All levers of a breaker's switching mechanism hang in this frame, which stands over the middle pole; 200,000 are needed a year. From the centre of the breaker's back (y toward supply, z outward), it rests at z 5 on M3 screws from behind at y 0.3 and 8.3, and holds 3 mm pins at (-5, 30), (-24, 30.3), (8.8, 44.2) and (-16, 38.4) and a 4 mm stop pin at (9.5, 50.9), with 25.6 mm free between its sides. It stands in a bay of the case, which at the case joint (z 42) is 31.8 mm wide and runs from y -29.5 to 13.5; the bay's ends hold the frame against the hand. In the cover, above the joint, the bay runs on to y 14.2. A 10 mm crossbar crosses at (-9.5, 13), and its 3 mm drive pin, 13.2 mm from that axis, must stop after 28.5° of opening; pin heads on the handle yoke sweep y -21 to -4 above z 46. Two springs pull 76 N each, a 40 N hand puts 94 N on the stop pin, and live parts of the next poles begin 21 mm from the middle and need 5.5 mm of clearance.

Five pivots and stops must keep their places relative to each other, so one U of 2 mm mild steel carries them all, made in a progressive die. Load hardly decides the thickness: 76 N on a 3 mm pin gives 76 / (3 × 2) = 13 MPa in the hole.

Outside it measures 29.6 mm. That leaves 6.2 mm to the next poles' live parts, and 5.6 mm over the rivet heads.

The screws need more thread than 2 mm of sheet offers, so drawn collars add 1.3 mm.

The side plates are shaped by what moves past them:

- The lower edge steps up behind the foot and passes 1 mm over the crossbar.
- The drive pin runs in a 4.4 mm wide slot. The slot's upper end is the stop for the open contacts; at the closed end 1 mm stays free, so the slot never limits contact pressure.
- The upper edge dips to z 44, below the sweep of the yoke's pin heads.

The part in FreeCAD (millimetres):

```python
"""Frame."""

import math

import FreeCAD as App
import Part
from FreeCAD import Vector

SEAM = 42
ARC_WALL_Y = 13.5
BAY_X = 15.9
BAY_Y = -29.5
PAD = 5
FRAME_SCREW_Y = (0.3, 8.3)
BAR = Vector(-9.5, 13, 0)
DRIVE = BAR + Vector(13.2, 0, 0)
CRADLE = Vector(8.8, 44.2, 0)
YOKE = Vector(-5, 30, 0)
LATCH = Vector(-24, 30.3, 0)
BAR_OPEN = 28.5
HANDLE_ON = -15.5
HANDLE_RESET = 15.5
PIN = 3
STUD_D = 4
FRAME_T = 2
FRAME_X = 12.8
YOKE_HALF = 6.4
FRAME_BEND = 1.5
FRAME_COLLAR = 1.3


def turned(point, angle, about=Vector(0, 0, 0)):
    return about + App.Rotation(Vector(0, 0, 1), angle).multVec(point - about)


STOP_PIN = YOKE + turned(Vector(YOKE_HALF + STUD_D / 2, 24, 0), HANDLE_ON)
STOP_STUD = YOKE + turned(Vector(-YOKE_HALF - STUD_D / 2, 11, 0), HANDLE_RESET)
DRIVE_NOW = turned(DRIVE, BAR_OPEN, BAR)


def outline(*corners):
    """A polygon; a third number rounds that corner."""
    points = [Vector(c[0], c[1], 0) for c in corners]
    bends = []
    for i, (x, y, *radius) in enumerate(corners):
        point = points[i]
        if not radius:
            bends.append((point, None, point))
            continue
        r = radius[0]
        back = (points[i - 1] - point).normalize()
        ahead = (points[(i + 1) % len(points)] - point).normalize()
        half = back.getAngle(ahead) / 2
        reach = r / math.tan(half)
        middle = point + (back + ahead).normalize() * (r / math.sin(half) - r)
        bends.append((point + back * reach, middle, point + ahead * reach))
    edges = []
    for (start, middle, end), following in zip(bends, bends[1:] + bends[:1]):
        if middle is not None:
            edges.append(Part.Arc(start, middle, end).toShape())
        edges.append(Part.LineSegment(end, following[0]).toShape())
    return Part.Face(Part.Wire(edges))


def across(shape):
    """A side view (y, z), extruded straight across the poles."""
    solid = shape.extrude(Vector(0, 0, 2 * BAY_X))
    # x, y, z become y, z, x
    solid.Placement = App.Placement(Vector(-BAY_X, 0, 0), App.Rotation(Vector(1, 1, 1), 120))
    return solid


def disc(d, centre):
    return Part.Face(Part.Wire(Part.makeCircle(d / 2, centre)))


def thread(part, y, t, collar):
    """M3 in a drawn collar, for a screw from behind."""
    part = part.fuse(Part.makeCylinder((3 + t) / 2, collar, Vector(0, y, PAD + t)))
    return part.cut(Part.makeCylinder(3 / 2, t + collar, Vector(0, y, PAD)))


def channel(inner, t, radius, web, ends):
    """Section of a U, standing on its web."""
    outer = inner + t
    return outline((-outer, ends), (-outer, web, radius + t), (outer, web, radius + t), (outer, ends),
                   (inner, ends), (inner, web + t, radius), (-inner, web + t, radius), (-inner, ends))


rear, front = BAY_Y + 0.2, ARC_WALL_Y - 0.2
side = outline((-3.8, 0), (12.7, 0), (12.7, 20), (front, 38), (front, SEAM + 1), (front + 0.4, SEAM + 4),
               (front + 0.4, 55.5, 3), (3, 55.5, 3), (-1, 44, 3), (-18, 44, 3), (-23, 35, 2), (rear, 35, 1),
               (rear, 26, 3), (-16, 19, 3), (-3.8, 19, 3))

# the drive pin meets the window's top when the contacts are open
lift = (DRIVE_NOW - DRIVE).normalize()
low, high = DRIVE - lift * 0.3, DRIVE_NOW - lift * 0.7
r = PIN / 2 + 0.7
along, beside = lift * r, Vector(-lift.y, lift.x, 0) * r
window = Part.Face(Part.Wire([
    Part.LineSegment(low - beside, high - beside).toShape(),
    Part.Arc(high - beside, high + along, high + beside).toShape(),
    Part.LineSegment(high + beside, low + beside).toShape(),
    Part.Arc(low + beside, low - along, low - beside).toShape(),
]))

frame = channel(FRAME_X, FRAME_T, FRAME_BEND, PAD, 60).extrude(Vector(0, 0, 100))
frame.Placement = App.Placement(Vector(0, 50, 0), App.Rotation(Vector(1, 0, 0), 90))
frame = frame.common(across(side))
frame = frame.cut(across(window))
for centre, d in (CRADLE, PIN), (LATCH, PIN), (YOKE, PIN), (STOP_STUD, PIN), (STOP_PIN, STUD_D):
    frame = frame.cut(across(disc(d + 0.1, centre)))
for y in FRAME_SCREW_Y:
    frame = thread(frame, y, FRAME_T, FRAME_COLLAR)

result = frame.removeSplitter()
Part.show(result)
```
